What is wanted is the long member between a garden cart's tow hitch and the plastic grip in the user's hand. At the hitch it joins a steel cross sleeve, 16 mm in outside diameter and 31 mm long, which turns on a level pin 243.5 mm above the ground between cheeks 32 mm apart. At the other end it enters a round socket, 70 mm deep and just over 20 mm wide, and is held by two M6 screws 15 and 54 mm from the socket's mouth. The grip's bar lies 189 mm from that mouth, and must reach at least 750 mm above the ground. The pull is 400 N. The cart stays out in the rain; 60,000 are built a year.

The socket sets the diameter: round tube, 20 mm with a 2 mm wall, in S355, bent on a former and powder coated.

From the hitch pin it runs 92 mm to a 38° bend of 50 mm radius, then 485 mm to its end, the last 70 mm inside the grip. The grip's bar comes 680 mm from the pin, so it can reach about 920 mm. The bend puts the tube 50 mm off the line of pull: 400 N makes 20 Nm there, or 43 MPa.

A round tube would touch the 16 mm sleeve only along a narrow saddle. The end is therefore squeezed over a short 24 mm taper and notched to the sleeve's curve. It meets the sleeve as a hollow oval about 28 mm wide, so the weld uses nearly the sleeve's full 31 mm and resists sideways steering loads. Two 6.6 mm cross holes take the grip's screws.

The part in FreeCAD (millimetres):

```python
"""Shaft. Along x from the clevis pin. The end is squeezed, then notched, so that it meets the sleeve as a hollow oval."""

import FreeCAD as App
import Part
from FreeCAD import Vector
from math import cos, pi, radians, sin, tan

M6_HOLE = 6.6
SHAFT_D, SHAFT_WALL, SHAFT_R = 20, 2, 50
TAPER_X, TAPER_L = 2, 1.2 * SHAFT_D  # the squeezed end's taper is short
FOOT_L = 92
SHAFT_BEND = 38
SHAFT_L = 415
SLEEVE_D = 16
SOCKET_L = 70
GRIP_BOLTS = (15, 54)
SHAFT_LINE = Vector(cos(radians(SHAFT_BEND)), 0, sin(radians(SHAFT_BEND)))
SHAFT_NORMAL = Vector(-sin(radians(SHAFT_BEND)), 0, cos(radians(SHAFT_BEND)))

flat_w, round_start = pi * (SHAFT_D - SHAFT_WALL) / 2 + SHAFT_WALL, TAPER_X + TAPER_L


def slot(x, length, diameter):
    r = diameter / 2
    y = length / 2 - r
    return Part.Wire([
        Part.LineSegment(Vector(x, -y, r), Vector(x, y, r)).toShape(),
        Part.Arc(Vector(x, y, r), Vector(x, y + r, 0), Vector(x, y, -r)).toShape(),
        Part.LineSegment(Vector(x, y, -r), Vector(x, -y, -r)).toShape(),
        Part.Arc(Vector(x, -y, -r), Vector(x, -y - r, 0), Vector(x, -y, r)).toShape(),
    ])


def taper(inset):
    return Part.makeLoft([
        slot(TAPER_X, flat_w - 2 * inset, 2 * (SHAFT_WALL - inset)),
        slot(round_start, SHAFT_D - 2 * inset + 0.02, SHAFT_D - 2 * inset),
    ], True)


def along_shaft(distance):
    return Vector(FOOT_L, 0, 0) + SHAFT_LINE * distance


bend_l = SHAFT_R * tan(radians(SHAFT_BEND / 2))  # from the corner to either end of the bend
foot_l = FOOT_L - bend_l - round_start
bend_centre = Vector(FOOT_L - bend_l, 0, SHAFT_R)
bend_axis = Vector(0, -1, 0)

ring = Part.makeFace(
    [Part.Wire(Part.makeCircle(r)) for r in (SHAFT_D / 2, SHAFT_D / 2 - SHAFT_WALL)],
    "Part::FaceMakerBullseye",
)
ring.Placement = App.Placement(Vector(round_start, 0, 0), App.Rotation(Vector(1, 1, 1), 120))
bend_ring = ring.translated(Vector(foot_l, 0, 0))
shaft_ring = bend_ring.rotated(bend_centre, bend_axis, SHAFT_BEND)
tube = ring.extrude(Vector(foot_l, 0, 0)).multiFuse([
    bend_ring.revolve(bend_centre, bend_axis, SHAFT_BEND),
    shaft_ring.extrude(SHAFT_LINE * (SHAFT_L + SOCKET_L - bend_l)),
])

sleeve = Part.makeCylinder(SLEEVE_D / 2, 2 * SHAFT_D, Vector(0, -SHAFT_D, 0), Vector(0, 1, 0))
bolts = [
    Part.makeCylinder(
        M6_HOLE / 2, 2 * SHAFT_D, along_shaft(SHAFT_L + x) - SHAFT_NORMAL * SHAFT_D, SHAFT_NORMAL
    )
    for x in GRIP_BOLTS
]

result = taper(0).cut(taper(SHAFT_WALL - 0.02)).fuse(tube).cut(sleeve).cut(bolts).removeSplitter()
Part.show(result)
```
